Please design one intermediate gear for the reduction train of a toy robot. It turns freely on a fixed 2 mm steel axle between two boss faces 9.7 mm apart. Measure x from the first face.

It is driven by a pinion of 10 teeth lying from x 3.2 to 6.7, and drives a wheel of 36 teeth lying from x 0.7 to 3.2. Both are module 0.5, 20°, with profile shifts of +0.3 on the pinion and −0.3 on the wheel. Both centre distances are 11.6 mm, which includes 0.1 mm of play. Each of the two meshes must reduce speed 3.6 times. The driving pinion shares its body with a wheel 18.9 mm across, which turns beside this gear from x 6.7 to 9.2.

The gear runs at about 580 rpm. When the train's overload clutch slips, the tooth force on the driven wheel reaches 7 N. Grease is applied once, at assembly. We make 100,000 trains a year, each with one of these.

Both ratios of 3.6 ask for a 36-tooth wheel and a 10-tooth pinion on one body. Acetal runs quietly on steel with one greasing, and a moulding makes both sets of teeth at once, with the parting at the face of the wheel.

The pinion is shifted by +0.3, which thickens its roots, and the wheel by −0.3 to match. At 7 N on the 2.5 mm in mesh, with a form factor of 0.3, the pinion's root carries 7/(2.5 × 0.5 × 0.3) = 19 MPa.

The wheel is 2.5 mm wide and the pinion 3.5 mm, so small shifts along the axle do not shorten the mesh. A 3.8 mm hub, 3.3 mm long, fills the rest of the space. It clears the wheel beside it by 11.6 − 9.45 − 1.9 = 0.25 mm, of which the play of the two bores can take 0.1 mm. The total is 9.3 mm, which leaves 0.2 mm at each end.

The bore is 2.1 mm and opens slightly through the pinion for draft. About 0.95 mm of plastic remains under the pinion's roots.

The model, in build123d:

```python
"""Second gear. Z = 0 is the face between wheel and pinion, at x 3.7 in the brief; Z points the same way as x."""

import functools
import math
from build123d import *

PIN_DRAFT = 0.6
CLOSE_PLAY = 0.1  # of the bore on its steel axle, across the diameter
AXLE_D = 2.0
MODULE = 0.5
WHEEL_TEETH = 36
SHIFT = 0.3
FACE = 2.5
ADDENDUM = {SHIFT: 1.2, -SHIFT: 0.9}  # in modules; with these long tips the contact ratio stays above 1.1 at full play
STAGE_PINIONS = (14, 10, 10, 9)
PINION_L = (5.3, 3.5, 3.5)
GEAR_HUB_L = (3.3, 3.3, 0.0)
GEAR_HUB_D = 3.8


def tan(degrees):
    return math.tan(math.radians(degrees))


def polar(radius, degrees, centre=(0, 0)):
    return (centre[0] + radius * math.cos(math.radians(degrees)), centre[1] + radius * math.sin(math.radians(degrees)))


class Post(BasePartObject):
    """A round post or hole, d across at z0; it narrows toward z1 by the draft (widens, if that is negative)."""

    def __init__(self, d, z0, z1, draft=PIN_DRAFT, mode=Mode.ADD):
        height, seat = abs(z1 - z0), Plane((0, 0, z0), x_dir=(0.6, 0.8, 0), z_dir=(0, 0, z1 - z0))
        super().__init__(Solid.make_cone(d / 2, d / 2 - height * tan(draft), height, seat) if draft else Solid.make_cylinder(d / 2, height, seat), mode=mode)


class Prism(BasePartObject):
    """A sketch drawn at z0 and extruded to z1; it narrows on the way by the draft (widens, if that is negative)."""

    def __init__(self, sketch, z0, z1, draft=0.0, mode=Mode.ADD):
        solids = [Solid.extrude(face.moved(Pos(0, 0, z0)), (0, 0, z1 - z0)) for face in sketch.faces()]
        if draft:
            neutral = Plane((0, 0, z0), z_dir=(0, 0, z1 - z0))
            solids = [s.draft([f for f in s.faces() if abs(f.normal_at().Z) < 0.5], neutral, draft) for s in solids]
        super().__init__(Part(solids), mode=mode)


def bore_seat(d, z0, z1, low, high, step=0.0):
    """A bore from low to high that has its size between z0 and z1; beyond them it opens by the step and with draft."""
    Post(d, z0, z1, 0, Mode.SUBTRACT)
    for start, end in ((z0, low), (z1, high)):
        if start != end:
            Post(d + step, start, end, -PIN_DRAFT, Mode.SUBTRACT)


@functools.cache
def teeth(count, shift):
    """Involute teeth of 20 degrees, a little thinned for backlash."""
    pitch, involute = MODULE * count / 2, lambda a: math.tan(a) - a
    base, tip, root = pitch * math.cos(math.radians(20)), pitch + MODULE * ADDENDUM[shift], pitch - MODULE * (1.25 - shift)
    width = (MODULE * (math.pi / 2 + 2 * shift * tan(20)) - 0.03) / (2 * pitch) + involute(math.radians(20))
    start = max(base, root)
    flank = [(r, math.degrees(width - involute(math.acos(base / r)))) for r in (start, start + 0.4 * (tip - start), tip)]
    foot, step = (root, flank[0][1]), 360 / count
    with BuildSketch() as plan:
        with BuildLine():
            for turn in (k * step for k in range(count)):
                for way in (1, -1):
                    ThreePointArc(*(polar(r, turn + way * a) for r, a in flank))
                    if start > root:
                        Line(polar(root, turn + way * foot[1]), polar(start, turn + way * foot[1]))
                Line(polar(tip, turn - flank[2][1]), polar(tip, turn + flank[2][1]))
                Line(polar(root, turn + foot[1]), polar(root, turn + step - foot[1]))
        make_face()
    return plan.sketch


k = 1

with BuildPart() as gear:
    Prism(teeth(WHEEL_TEETH, -SHIFT), 0, FACE)
    Prism(teeth(STAGE_PINIONS[k], SHIFT), 0, -PINION_L[k])
    Post(GEAR_HUB_D, FACE, FACE + max(GEAR_HUB_L[k], 0.3), 0.5)
    bore_seat(AXLE_D + CLOSE_PLAY, 0, FACE + 3.3, -PINION_L[k], FACE + 3.3)

result = gear.part
```
